This wall closes the back of a welding positioner's steel base and carries up to 17 kN from the deck above. Heights are from the shop floor, widths from the base's middle. It stands on a floor plate at 35 mm, 425 mm wide each side, and meets the deck's underside at 660 mm, 328 mm each side. Two end walls butt against its inner face. Their outer faces stand 418 mm out up to 150 mm high, then slope straight to 318 mm at the deck. Ribs 10 mm thick stand on its outer face at -275, 0 and +275 mm. A 180 mm square socket panel is screwed on outside at -140 mm, 200 mm high, by four M6 screws 76 mm each way from its centre. Its fittings reach inside, 73 mm to each side, 70 mm down and 77 mm up. Sixty are needed a year.

The wall is a flat outline with one opening, so it is cut by laser from 10 mm S235 and needs no bend. It is 840 mm wide up to 150 mm, then narrows to 640 mm at the deck. That leaves its edges 2 mm outside the end walls, a ledge for the corner welds.

At the narrow top, 17 kN over 640 × 10 mm is 2.7 MPa, so strength doesn't set the thickness; 10 mm also gives the panel's M6 screws a full thread without nuts.

The opening is 150 by 160 mm, which clears the panel's fittings by 2 mm at the sides and 3 mm at the top. The panel's screws sit almost at its corners. A corner radius of 25 mm leaves about 5 mm of steel beside each thread, where a square corner would cut into it. The threads are made after welding.

CAD program (CadQuery, mm):

```python
"""Base rear wall, drawn lying on its outer face: x is the width from the base's middle, y the height from the shop floor, and z points into the base."""

import cadquery as cq


def grid(xs, ys):
    return [(x, y) for x in xs for y in ys]


def four(x, y, at=(0, 0)):
    return grid((at[0] - x, at[0] + x), (at[1] - y, at[1] + y))


PAD_T = 15
FLOOR_T = 20
BASE_Z, KNEE_Z, DECK_Z, DECK_T = PAD_T + FLOOR_T, 150, 685, 25
UNDER_DECK = DECK_Z - DECK_T
FOOT_X = 420
SHOULDER_X = 320
BASE_WALL = 10
PANEL_AT = (-140, 200)
PANEL_SCREWS = four(76, 76)
PANEL_WINDOW = (150, 160, 25)


def mirrored(half):
    """A half outline on the +x side, and its mirror image."""
    return [*half, *((-x, y) for x, y in half[::-1])]


def make_base_front_wall():
    outline = mirrored([(FOOT_X, BASE_Z), (FOOT_X, KNEE_Z), (SHOULDER_X, UNDER_DECK)])
    return cq.Workplane("XY").polyline(outline).close().extrude(BASE_WALL)


blank = make_base_front_wall()

# for the socket panel
width, height, radius = PANEL_WINDOW
window = (
    cq.Workplane("XY")
    .center(*PANEL_AT)
    .rect(width, height)
    .extrude(BASE_WALL)
    .edges("|Z")
    .fillet(radius)
)
screws = (
    cq.Workplane("XY")
    .center(*PANEL_AT)
    .pushPoints(PANEL_SCREWS)
    .circle(6 / 2)
    .extrude(BASE_WALL)
)

result = blank.cut(window).cut(screws)
```
